A suspension arm is a V: two straight legs join a wide pivot eye on the frame side to a narrow one on the wheel side. Design the leg; 2,400 are needed a year.

- Both eyes are steel cylinders with parallel axes, 135.6 mm apart. The inner is 20 mm across, the outer 18 mm.
- From the arm's middle plane, the leg's centreline meets the inner eye's axis 42 mm out and the outer eye's axis 8.5 mm out.
- It is welded to both eyes all round and must not enter their bores.
- Worst load, from a wheel striking a kerb: 4.7 kN along the leg together with 33 N m of bending near the outer eye.
- Stones and mud; coated after welding.

Thrust and bending come together and in any direction, so a round tube suits. I take 12 x 3 mm S355. Its area is 85 mm² and its section modulus 159 mm³, so the worst stress is 4,700 / 85 + 33,000 / 159 = 263 MPa. S355 has about a third in hand; S235 would yield.

The offsets of 42 and 8.5 mm over 135.6 mm splay the leg by 13.9° and put the eye axes 139.6 mm apart along it. The tube is sawn to 129 mm, then both ends are milled to saddles, of 10 mm radius for the inner eye and 9 mm for the outer. The cutter is tilted by the same 13.9°, so each saddle fits its cylinder closely and the weld has no wide gap to fill. Both legs of an arm are the same piece, turned over.

The model, in FreeCAD:

```python
"""Arm leg. From the inner eye's axis at the origin along x; both ends are notched to the eyes."""

import FreeCAD as App
import Part
from FreeCAD import Vector
from math import atan2, degrees, hypot

INNER_X = 42
OUTER_X = 168
ARM_DROP = 50
ARM_L = hypot(OUTER_X - INNER_X, ARM_DROP)
INNER_EYE = 20
OUTER_EYE = 18
LEG_D, LEG_WALL, LEG_INNER_Y, LEG_OUTER_Y = 12, 3, 42, 8.5
LEG_L, LEG_SPLAY = hypot(ARM_L, LEG_INNER_Y - LEG_OUTER_Y), degrees(atan2(LEG_INNER_Y - LEG_OUTER_Y, ARM_L))
LEG_ENDS = (6, LEG_L - 4.5)

start = Vector(LEG_ENDS[0], 0, 0)
length = LEG_ENDS[1] - LEG_ENDS[0]
leg = Part.makeCylinder(LEG_D / 2, length, start, Vector(1, 0, 0))
leg = leg.cut(Part.makeCylinder(LEG_D / 2 - LEG_WALL, length, start, Vector(1, 0, 0)))

# The quarter turn about z keeps each eye's seam out of the notch
tilt = App.Rotation(Vector(0, 1, 0), -LEG_SPLAY) * App.Rotation(Vector(0, 0, 1), 90)
for x, d in ((0, INNER_EYE), (LEG_L, OUTER_EYE)):
    eye = Part.makeCylinder(d / 2, 3 * LEG_D, Vector(0, 0, -1.5 * LEG_D))
    eye.Placement = App.Placement(Vector(x, 0, 0), tilt) * eye.Placement
    leg = leg.cut(eye)

result = leg
Part.show(result)
```
